The body of a robot's wrist joint, and the link to its neighbour. Datum: where the joint axis and the side port's axis cross square.

- Output end: reducer 80 across, output face at −54.5; a rubber lip runs on the barrel's end at −50.4.
- Motor carrier: flange against a seat at −22, body 66 across. Twelve M3 screws on a 74 circle and a 3 mm pin at 15° hold the stack.
- Side port, end face at 60.5: takes a spigot 75.9 across and 8 long, with a 3 mm pin that points to the rear end and twelve radial M3 threads, the first 15° from it, all 4.4 from that face. A rubber band, 83 inside and 86 outside, covers the screws.
- Rear end: a screwed cap over a 64 mm board at 37, which hands must reach.
- No thicker than 100 mm.
- Peak 70 N m. IP54, visible, takes the motor's heat.
- 3,000 a year.

Two crossing hollow cylinders with an inner rib can't be drawn from a plain die, so I cast this in A356 round a sand core. Bores, socket, rim, threads and the barrel's output end are machined, and the outside is powder coated. The output end is masked from the powder, since the rubber lip runs on it.

The barrel is 86 across. Bored to 80 for the reducer it keeps a 3 mm wall, and 70 N m gives less than 5 MPa there. A rib 10 thick with a 68 opening holds the drive; its M3 threads clamp the whole stack.

The port is 1 mm slimmer than the barrel, so the two meet in a clean 8 mm blend. Its socket is 76 across with a ring-shaped floor for the spigot. Countersunk radial holes lie under the band, and a slot open to the end takes the pin.

The rear rim slants by 24°. Toward the port it stands at 47, above the port's top at 42.5; opposite it drops to 9, so the board at 37 is open to the hand. Four lugs inside take the cap's screws.

The model, in FreeCAD:

```python
"""Small housing."""

import math
import FreeCAD as App
import Part
from FreeCAD import Vector

# housing
barrel = 86  # outer diameter
wall = 4
front = 54.5  # origin to the reducer's output face
port = 60.5  # origin to the port's end face
blend = 8  # radius between port and barrel
rim = 28  # height of the slanted rim on the axis
slant = 24  # the rim rises toward the port
rib = 10  # inner flange that carries the drive
# cap
cap_top = 61
cap_circle = 69  # screws
cap_shift = 1.5  # their circle lies toward the port
cap_screws = (20, 35)  # length of each pair, from the port's side on
# socket in each port, spigot on each output: radial screws and a pin under the band
bore = 76
depth = 8
mouth = 62  # opening in the socket's floor
radials = 12
radial_m = 3
radial_at = 4.4  # from the socket's end face
# strain wave reducer, hat type with its own crossed roller bearing
gear_od = 80
gear_len = 26.5
gear_circle = 74
gear_m = 3
# frameless motor
stator = 60
# front plate and motor carrier
plate = 3
flange = 3

SEAM = 1.5  # between the reducer's output face and the next link
SLIDE_RING = 5.6
BAND = 1.5
PORT_STEP = 1  # a port is so much slimmer than its barrel
SOCKET_FLOOR = 4
CORE_ROUND = 3  # the radius in a casting's corners
SINK = 0.2  # radial screws and pins lie so far under the band's seat
SLIP = 0.1
SLEEVE = 3  # carrier's wall round the stator
GEAR_SCREWS = 12
CLOCK = 3
STACK_PIN_TURN = 15
CAP_M, CAP_THREAD = 3, 5.5  # cap screws and how far they reach into the housing
LUG, LUG_ROUND, LUG_THREAD = 9.5, 8.5, 8  # round each cap screw in the housing
PITCH = {2: 0.4, 2.5: 0.45, 3: 0.5, 4: 0.7, 5: 0.8, 6: 1}
CLEAR = {2.5: 2.9, 3: 3.4, 4: 4.5, 5: 5.5, 8: 9}
COUNTERBORE = {2.5: 4.8, 3: 6, 4: 8, 5: 9.5}
SUNK_HEAD = 2.24  # ISO 10642, times the thread

seat = barrel - 2 * BAND
inner = barrel - 2 * wall
carrier = stator + 2 * SLEEVE
z_out = -front
z_end = z_out - SEAM + SLIDE_RING
z_gear = z_out + gear_len
z_plate = z_gear + plate
z_seat = z_plate + flange
z_rib = z_seat + rib

FAR = 12  # cutting bodies run so far past the ends
X, Y, Z = Vector(1, 0, 0), Vector(0, 1, 0), Vector(0, 0, 1)


def tan(degrees):
    return math.tan(math.radians(degrees))


def polar(r, degrees):
    return r * math.cos(math.radians(degrees)), r * math.sin(math.radians(degrees))


def around(count, half_step=False):
    return [(k + half_step / 2) * 360 / count for k in range(count)]


def turned(*corners):
    """A round piece from the (diameter, z) corners of half its section."""
    points = [Vector(d / 2, 0, z) for d, z in corners]
    return Part.Face(Part.makePolygon(points + points[:1])).revolve(Vector(), Z, 360)


def curved_edges(shape):
    """The edges where two round walls meet."""
    return [e for e in shape.Edges if not isinstance(e.Curve, (Part.Line, Part.Circle))]


def drill_depth(m, thread):
    return thread + 2 * PITCH[m] + 0.5


def tapped(m, thread):
    """A blind thread, with the drilled hole under it."""
    core, deep = m - PITCH[m], drill_depth(m, thread)
    return turned((0, 0), (m, 0), (m, -thread), (core, -thread), (core, -deep), (0, -deep - 0.3 * core))


def radial(r, turn, z):
    """A place on a round wall, with its z looking outward."""
    return App.Placement(Vector(), App.Rotation(Z, turn)) * App.Placement(Vector(r, 0, z), App.Rotation(Y, 90))


def on_circle(d, turns, z=0):
    return [Vector(*polar(d / 2, turn), z) for turn in turns]


def radial_screws():
    """A socket's screws. A socket's end face lies at z = 0 and looks along +z; its pin lies toward +x."""
    return [radial(seat / 2 - SINK, turn, -radial_at) for turn in around(radials, True)]


def socket_room():
    return turned((0, 0), (0, -depth), (bore, -depth), (bore, -0.4), (bore + 0.8, 0))


def socket_floor(room):
    """The ring that a spigot stands on, with a gusset into the wall of the room behind it."""
    back = -depth - SOCKET_FLOOR
    return turned((mouth, back), (room - 4, back), (room + 4, back - 3), (room + 4, 0), (mouth, 0))


def band_room(width):
    """The seat of the band round a socket."""
    return turned((seat, -width), (barrel + 2, -width), (barrel + 2, 0), (seat, 0))


def sunk_hole(m, deep):
    """For a countersunk screw whose head's top lies at z = 0."""
    head, clear = SUNK_HEAD * m, CLEAR[m]
    return turned((0, 1), (head + 2, 1), (clear, (clear - head) / 2), (clear, -deep), (0, -deep))


def key_slot():
    """The slot that takes the spigot's pin. It is open to the end face, so a link comes off without a pin being drawn."""
    length, width = (seat - bore) / 2 + 6, radial_m + SLIP
    deep = radial_at + radial_m / 2 + 0.5
    return Part.makeBox(length, width, deep, Vector((seat + bore) / 4 - length / 2, -width / 2, -deep))


def socket_holes():
    through = (seat - bore) / 2 + 0.5
    hole = sunk_hole(radial_m, through)
    return Part.makeCompound([hole.transformed(place.toMatrix()) for place in radial_screws()] + [key_slot()])


def in_port(shape):
    """Puts a socket's piece at the port's end face, with its z along +x and its x upward."""
    frame = App.Placement(Vector(port, 0, 0), App.Rotation(Vector(1, 0, 1), 180))
    return shape.transformed(frame.toMatrix())


def cap_screw_places():
    """x, y and the floor of the seat in the housing of each cap screw."""
    places = []
    for turn in around(2 * len(cap_screws), True):
        x, y = polar(cap_circle / 2, turn)
        floor = round(rim + (x + cap_shift - 3) * tan(slant) - 1.2, 1)
        places.append((x + cap_shift, y, floor))
    return places


def housing_body():
    """Barrel and port with their blend, before the ends are cut."""
    upright = Part.makeCylinder(barrel / 2, front + cap_top + 2 * FAR, Vector(0, 0, z_out - FAR)).rotated(Vector(), Z, 180)
    branch = Part.makeCylinder((barrel - PORT_STEP) / 2, port + FAR).rotated(Vector(), Y, 90)
    body = upright.fuse(branch)
    return body.makeFillet(blend, curved_edges(body))


def lug_foot():
    return min(floor for _, _, floor in cap_screw_places()) - CAP_THREAD - 1.5


def lug_outline():
    """The barrel's inside where the lugs for the cap's screws stand in it."""
    # the circle starts and ends inside a lug, so its arcs stay whole
    circle = Part.makeCircle(inner / 2 - LUG_ROUND).rotated(Vector(), Z, 45)
    lugs = [Part.Face(Part.Wire(Part.makeCircle(LUG / 2 + LUG_ROUND, Vector(x, y, 0)))) for x, y, _ in cap_screw_places()]
    outline = Part.Face(Part.Wire(circle)).cut(lugs)
    return outline.Faces[0].makeOffset2D(LUG_ROUND)


def port_hollow():
    """The room behind the port's socket. Beside the reducer the barrel runs on through it."""
    room_bore = inner - PORT_STEP
    whole = Part.makeCylinder(room_bore / 2, port, Vector(), X)
    upright = Part.makeCylinder(barrel / 2, 2 * barrel, Vector(0, 0, -barrel)).rotated(Vector(), Z, 180)
    outside = whole.cut(upright)
    outside = outside.makeFillet(CORE_ROUND, curved_edges(outside))
    below = Part.makeBox(4 * barrel, 4 * barrel, 2 * barrel, Vector(-2 * barrel, -2 * barrel, z_rib - 2 * barrel))
    room = outside.common(below).fuse(whole.cut(below)).removeSplitter()
    return room.cut(in_port(socket_floor(room_bore)))


def housing_hollow():
    """What the sand core leaves as it is: the barrel behind the rib, with the lugs, and the port."""
    foot = lug_foot()
    room = Part.makeCylinder(inner / 2, foot - z_rib, Vector(0, 0, z_rib))
    room = room.makeFillet(2, [e for e in room.Edges if e.CenterOfMass.z < z_rib + 0.1])
    lugged = lug_outline().translated(Vector(0, 0, foot)).extrude(Vector(0, 0, cap_top + FAR - foot))
    return room.fuse(lugged).fuse(port_hollow())


def reducer_seat():
    gear, ring = gear_od, carrier + 2
    return turned((0, z_end), (gear + 1, z_end), (gear, z_end + 0.5), (gear, z_seat), (ring, z_seat), (ring, z_rib), (0, z_rib))


piece = housing_body()
above_rim = Part.makeBox(4 * barrel, 4 * barrel, 2 * barrel, Vector(-2 * barrel, -2 * barrel, 0))
piece = piece.cut(above_rim.rotated(Vector(), Y, -slant).translated(Vector(0, 0, rim)))
piece = piece.common(Part.makeBox(barrel + port, 2 * barrel, 3 * barrel, Vector(-barrel, -barrel, z_end)))

piece = piece.cut(housing_hollow())
piece = piece.cut(reducer_seat())
piece = piece.cut(in_port(socket_room()))
piece = piece.cut(in_port(band_room(depth)))
piece = piece.cut(in_port(socket_holes()))

holes = [Part.makeCylinder(gear_m / 2, rib + 1, place) for place in on_circle(gear_circle, around(GEAR_SCREWS), z_seat)]
holes += [Part.makeCylinder((CLOCK + SLIP) / 2, rib + 1, place) for place in on_circle(gear_circle, [STACK_PIN_TURN], z_seat)]
piece = piece.cut(holes)

for x, y, floor in cap_screw_places():
    piece = piece.cut(Part.makeCylinder(COUNTERBORE[CAP_M] / 2, FAR, Vector(x, y, floor)))
    piece = piece.cut(tapped(CAP_M, LUG_THREAD).translated(Vector(x, y, floor)))

result = piece.removeSplitter()
Part.show(result)
```
